- The tapering fuselage section between the middle of a drone and its removable tail.
- x runs aft from the nose, z up from the floor. The piece fills x 600 to 766.
- Outer section, half width / bottom / top: 63/81/203 at x 607 and 49/105/189 at x 760, between an ellipse and a rectangle.
- Ahead: lips of the neighbouring shells reach in to x 606.5, 1.2 mm under the outer skin. That joint is permanent.
- Behind: the tail's spigot enters 5 mm. It is straight: 1.2 mm under the skin at x 766, and 1.7 to 2.0 mm at its front end. Three flat tabs, 11 mm wide, hold the tail at x 754: two at the sides at y ±45 and z 157, one below at z 107.
- The tail pushes up or down with 25 N, 100 mm behind the tabs.
- Warm air from the electronics must leave here, away from the upper side.
- 120 a year, −20 to +35 °C.

A closed ring carries the tail's load easily. At the front edge, 25 N × 254 mm on a ring of about 62 mm radius and 1 mm wall gives 6,400 / (π × 62² × 1) = 0.5 MPa. So a 1.0 mm wall in sintered PA12 is enough, and it leaves 0.2 mm over the lips, and over the spigot at the rear edge, where the spigot is closest.

The skin is curved and the tabs are flat. At each tab the wall therefore thickens inward to a flat 10 × 10 mm pad, about 3.1 to 3.5 mm from the outside at the screw, and the screw draws pad and tab together without bending the thin skin over the tab's edges. Each pad has a 3.4 mm hole for an M3 screw.

Each pad ends 0.3 mm short of its tab. The side tabs measure 90.8 mm across, and each of the two sintered pieces may be off by 0.3 mm over that width, so with no gap the tail could jam on its way in. The side pads are therefore 91.4 mm apart, which takes up both errors. The screws close the gap, and the skin round each pad gives by that 0.3 mm, or by 0.6 mm at the sides if both errors widen the gap. The spigot has 0.4 mm over its width at the rear edge, so at the worst the skin there must give by 0.1 mm a side, a stretch of 0.2 %.

Air leaves through two slots in the underside, each 30 × 6 mm, at x 680. They lie side by side with 12 mm of skin between them, so that the bottom isn't cut by one wide opening.

The model, in FreeCAD:

```python
"""Rear shell."""

import FreeCAD as App
import Part
from FreeCAD import Vector
from math import acos, cos, hypot, pi, sin

AFT, OUT, UP = Vector(1, 0, 0), Vector(0, 1, 0), Vector(0, 0, 1)
FAR = 1200
PLAY = 0.2
M3_CLEAR = 3.4
HULL_ROWS = [(0, 0, 150, 150, 2.2), (15, 23, 126, 170, 2.3), (60, 48, 90, 191, 2.5), (140, 65, 71, 207, 2.7),
             (250, 72, 68, 213, 2.8), (400, 71, 73, 213, 2.8), (607, 63, 81, 203, 2.8), (760, 49, 105, 189, 2.7),
             (860, 37, 121, 177, 2.6), (914, 26, 130, 167, 2.4), (940, 0, 149, 149, 2.2)]
HULL_L = HULL_ROWS[-1][0]
WALL = 1.0
LIP_OUT = WALL + PLAY
SEAM_Z = 113
MID_SEAM = 600
TAIL_SEAM = 766
TAIL_SCREW = (754, 157)  # x, z
OUTLET_X, OUTLET_Y, OUTLET_L, OUTLET_W = 680, 9, 30, 6  # cooling air leaves under the tail


def block(x=(-FAR, FAR), y=(-FAR, FAR), z=(-FAR, FAR)):
    x, y, z = sorted(x), sorted(y), sorted(z)
    return Part.makeBox(x[1] - x[0], y[1] - y[0], z[1] - z[0], Vector(x[0], y[0], z[0]))


def about(middle, width):
    return middle - width / 2, middle + width / 2


def oval(x, half, bottom, top, fullness):
    """A cross section at x, between an ellipse (fullness 2) and a rectangle."""
    points = []
    for k in range(24):
        across, up = sin(k * pi / 12), -cos(k * pi / 12)
        r = (abs(across) ** fullness + abs(up) ** fullness) ** (-1 / fullness)
        points.append(Vector(x, half * r * across, (bottom + top) / 2 + (top - bottom) / 2 * r * up))
    curve = Part.BSplineCurve()
    curve.interpolate(Points=points, PeriodicFlag=True, Parameters=[float(k) for k in range(len(points) + 1)])
    return Part.Wire([curve.toShape()])


def hull_row(x, inset=0):
    """Half width, bottom, top and fullness at x, faired through the rows and round at both ends."""
    if inset:
        row, ahead = hull_row(x), hull_row(x - 0.1)
        return [v + way * inset * hypot(1, (v - w) / 0.1) for v, w, way in zip(row, ahead, (-1, 1, -1, 0))]
    turns = [acos(1 - 2 * row[0] / HULL_L) for row in HULL_ROWS]
    turn, last = acos(1 - 2 * x / HULL_L), len(turns) - 1
    k = min(sum(t <= turn for t in turns), last) - 1
    step = turns[k + 1] - turns[k]
    t = (turn - turns[k]) / step

    def slope(j, i):
        a, b = max(j - 1, 0), min(j + 1, last)
        return step * (HULL_ROWS[b][i] - HULL_ROWS[a][i]) / (turns[b] - turns[a])

    return [(1 - t) ** 2 * ((1 + 2 * t) * HULL_ROWS[k][i] + t * slope(k, i))
            + t * t * ((3 - 2 * t) * HULL_ROWS[k + 1][i] + (t - 1) * slope(k + 1, i)) for i in range(1, 5)]


def hull_section(x, inset):
    return oval(x, *hull_row(x, inset))


def hull_y(x, z, inset=0):
    half, bottom, top, n = hull_row(x, inset)
    return half * (1 - abs((2 * z - top - bottom) / (top - bottom)) ** n) ** (1 / n)


def hull(inset=0):
    """The fuselage's skin, or the surface that lies inset under it, open at both ends."""
    end, count = (0.1 + 0.02 * inset if inset else 0.015), 26
    turns = [end + (pi - 2 * end) * k / count for k in range(count + 1)]
    sections = [hull_section(HULL_L * (1 - cos(t)) / 2, inset) for t in turns]
    return Part.makeLoft(sections, False, False, False, 8)


def of_hull(inset, x):
    """What lies between two stations of the hull, or of a room inset in it."""
    pieces, _ = block(x=x).generalFuse([hull(inset)])
    # the skin parts the block into the hull's slice and the larger surroundings
    return min(pieces.Solids, key=lambda s: s.BoundBox.DiagonalLength)


def on_hull(body, start, way):
    """The point where a ray from inside leaves the skin, and the skin's outward normal there."""
    side = AFT.cross(way)
    hits = []
    # four rays close around the wanted one span the tangent plane
    for a, b in ((0.1, 0.1), (-0.1, 0.1), (-0.1, -0.1), (0.1, -0.1)):
        foot = start + AFT * a + side * b
        inside = body.common(Part.makeLine(foot, foot + way * 100))
        hits.append(max((v.Point for v in inside.Vertexes), key=lambda p: p.dot(way)))
    point = (hits[0] + hits[1] + hits[2] + hits[3]) * 0.25
    normal = (hits[1] - hits[3]).cross(hits[0] - hits[2])
    normal.normalize()
    return point, normal


def outlet(x, y):
    """A slot along x, cut up from the ground to the seam."""
    r = OUTLET_W / 2
    fore, aft = x - OUTLET_L / 2 + r, x + OUTLET_L / 2 - r
    edges = [Part.LineSegment(Vector(fore, y - r, 0), Vector(aft, y - r, 0)),
             Part.Arc(Vector(aft, y - r, 0), Vector(aft + r, y, 0), Vector(aft, y + r, 0)),
             Part.LineSegment(Vector(aft, y + r, 0), Vector(fore, y + r, 0)),
             Part.Arc(Vector(fore, y + r, 0), Vector(fore - r, y, 0), Vector(fore, y - r, 0))]
    return Part.Face(Part.Wire([e.toShape() for e in edges])).extrude(UP * SEAM_Z)


TAB_Y = hull_y(TAIL_SEAM, TAIL_SCREW[1] + 6, LIP_OUT) - 0.3
TAB_Z = hull_row(TAIL_SEAM, LIP_OUT)[1] + 0.3
TAB_GAP = 0.3  # between each pad and its tab, so that the tail slides in; the screws close it

pad_x, pad_z = about(TAIL_SCREW[0], 10), about(TAIL_SCREW[1], 10)
pads = [block(pad_x, (TAB_Y + TAB_GAP, TAB_Y + 20), pad_z),
        block(pad_x, (-TAB_Y - TAB_GAP, -TAB_Y - 20), pad_z),
        block(pad_x, about(0, 10), (TAB_Z - TAB_GAP, TAB_Z - 20))]
room = of_hull(WALL, (MID_SEAM - 1, TAIL_SEAM + 1))
for pad in pads:
    room = room.cut(pad)

body = of_hull(0, (MID_SEAM, TAIL_SEAM))
part = body.cut(room)

for way in (OUT, -OUT, -UP):
    point, normal = on_hull(body, Vector(TAIL_SCREW[0], 0, TAIL_SCREW[1]), way)
    # starts 1 mm outside the skin and ends 6 mm under it
    hole = Part.makeCylinder(M3_CLEAR / 2, 7, point + normal, normal * -1)
    part = part.cut(hole.rotated(point, normal, 45))

for y in (OUTLET_Y, -OUTLET_Y):
    part = part.cut(outlet(OUTLET_X, y))

result = part
Part.show(result)
```
